- Role: joins a clamp's lever to the two legs of its pull bolt, and lets the bolt swing.
- Datum: the pin's centre.
- Lever: two 3 mm cheeks with 16.0 mm holes, inner faces 9.5 mm either side of centre. The pin goes in from the side and turns in them.
- Bolt: two M8 threaded legs, 26 mm either side of centre, square to the pin. Nuts 13 mm across flats bear on it from both sides.
- Load: 4.85 kN from each leg. The cheeks also try to spread, by an estimated 0.7 kN each, and must be held.
- The bolt must stay central.
- Width available: 80 mm.
- Damp; 100,000 a year at low cost.

Bending decides the diameter. Each leg pulls 15 mm outside the middle of its cheek, so a 15.75 mm pin sees 4,850 × 15 / 384 = 190 MPa. That suits C10C cold-heading wire and leaves 0.25 mm of play in the cheeks. Bare C10C would rust in the damp, so the pin is zinc plated before it goes in.

To keep the cost down the pin is plain and round: cropped, sized and chamfered on a header, then cross drilled 8.5 mm in one jig so that the holes are parallel. There are no flats under the nuts, so they bed in slightly at first tightening. At 69 mm long it leaves 4.25 mm of steel beyond each hole.

Once the pin is through the cheeks, a lug 1 mm high is staked up 0.1 mm outside each of them. The lugs hold the cheeks in and keep the bolt central. They and the punch dents lie a quarter turn from the leg holes, where the pull causes least bending stress.

CAD program (FreeCAD, mm):

```python
"""Cross pin."""

import FreeCAD as App
import Part
from FreeCAD import Vector

SHEET = 3
PLAY = 0.25  # off each shaft that turns in punched holes
PIN_HOLE = 16
CHEEK_Z = 9.5
PIN_D, PIN_L, PIN_CHAMFER, LEG_HOLE = PIN_HOLE - PLAY, 69, 0.5, 8.5
LUG_X, LUG_L, LUG_H, LUG_ARC = CHEEK_Z + SHEET + 0.1, 2.5, 1, 50
LEGS = 52

ORIGIN = Vector(0, 0, 0)
X_AXIS = Vector(1, 0, 0)


def pin_blank():
    pin = Part.makeCylinder(PIN_D / 2, PIN_L, Vector(-PIN_L / 2, 0, 0), X_AXIS)
    rims = [e for e in pin.Edges if isinstance(e.Curve, Part.Circle)]
    pin = pin.makeChamfer(PIN_CHAMFER, rims)
    holes = [
        Part.makeCylinder(LEG_HOLE / 2, 2 * PIN_D, Vector(x, 0, -PIN_D))
        for x in (-LEGS / 2, LEGS / 2)
    ]
    return pin.cut(holes)


def revolved_pair(corners):
    """Profile turned through LUG_ARC about the pin's axis, centred on +Y, at both ends."""
    points = [Vector(x, y, 0) for x, y in corners]
    profile = Part.Face(Part.makePolygon(points + points[:1]))
    solid = profile.revolve(ORIGIN, X_AXIS, LUG_ARC)
    pair = [solid, solid.mirror(ORIGIN, X_AXIS)]
    return [s.rotated(ORIGIN, X_AXIS, -LUG_ARC / 2) for s in pair]


r, root = PIN_D / 2, LUG_X + LUG_L
lug = [(LUG_X, r), (root, r), (root - LUG_L / 2, r + LUG_H), (LUG_X, r + LUG_H)]
dent = [(root, r), (root + LUG_L / 2, r - LUG_H), (root + 3 * LUG_L / 2, r)]  # left by the staking punch

result = pin_blank().fuse(revolved_pair(lug)).cut(revolved_pair(dent)).removeSplitter()
Part.show(result)
```
